On each side of a spraying drone's undercarriage, one straight member ties the front leg to the rear leg and props the tank from below. Please design it.

Take its middle as datum. At each end it enters a fitting on the leg, whose two halves are bolted together round it: a round bore of 20 mm whose mouth is 226.4 mm from the middle and whose bottom is at 254.4 mm. An M5 bolt crosses each fitting at 237.4 mm, square to the axis; the two bolts are parallel. At the middle, a saddle 50 mm long with a 20.2 mm bore slides over it and carries the tank.

Count on 245 N downward at the saddle, which is half of a full tank with no help from the frame above. It lives in crop chemicals, mud and washing water. We need 8,000 a year.

The bores fix the outside at 20 mm, so the open questions are wall and material. As a beam on its two bolts, 475 mm apart, the brace sees 245 × 475 / 4 = 29 N m. A tube with a 1.5 mm wall has a section modulus of 375 mm³, which gives 77 MPa. 6061-T6 yields at about 240 MPa, so a hard landing has a margin of three. A solid bar would weigh about 430 g; the tube weighs 120 g.

It is sawn to 508.7 mm, so that its ends stand on the bottoms of both bores. One 5.2 mm hole crosses it near each end for the M5 bolt, 17 mm from the end, where the bending moment is close to nothing. Both are drilled in one jig, which keeps them parallel. Anodising protects it against the chemicals. Nothing is welded or formed, so the tube keeps its full temper.

CAD program (FreeCAD, mm):

```python
"""Brace."""

import FreeCAD as App
import Part
from FreeCAD import Vector

BOLT_HOLE = 5.2
RAIL_Z = 472
RAIL_H = 40
END_RAIL = (130, 202)
LEG_TOP, LEG_FOOT = Vector(109, END_RAIL[1], RAIL_Z - RAIL_H / 2), Vector(256, 327, 19)
BRACE = (20, 1.5)
TEE_AT = 282
BRANCH_SEAT = 22
BRANCH_BOLT = 39


def pipe(d, wall, a, b):
    base, way = Vector(0, a, 0), Vector(0, 1, 0)
    outer = Part.makeCylinder(d / 2, b - a, base, way)
    inner = Part.makeCylinder(d / 2 - wall, b - a, base, way)
    return outer.cut(inner)


LEG_WAY = LEG_TOP - LEG_FOOT
TEE_CENTRE = LEG_TOP - LEG_WAY * (TEE_AT / LEG_WAY.Length)

brace = pipe(*BRACE, BRANCH_SEAT - TEE_CENTRE.y, TEE_CENTRE.y - BRANCH_SEAT)
for y in (TEE_CENTRE.y - BRANCH_BOLT, BRANCH_BOLT - TEE_CENTRE.y):
    hole = Part.makeCylinder(BOLT_HOLE / 2, 2 * BRACE[0], Vector(-BRACE[0], y, 0), Vector(1, 0, 0))
    brace = brace.cut(hole)

result = brace
Part.show(result)
```
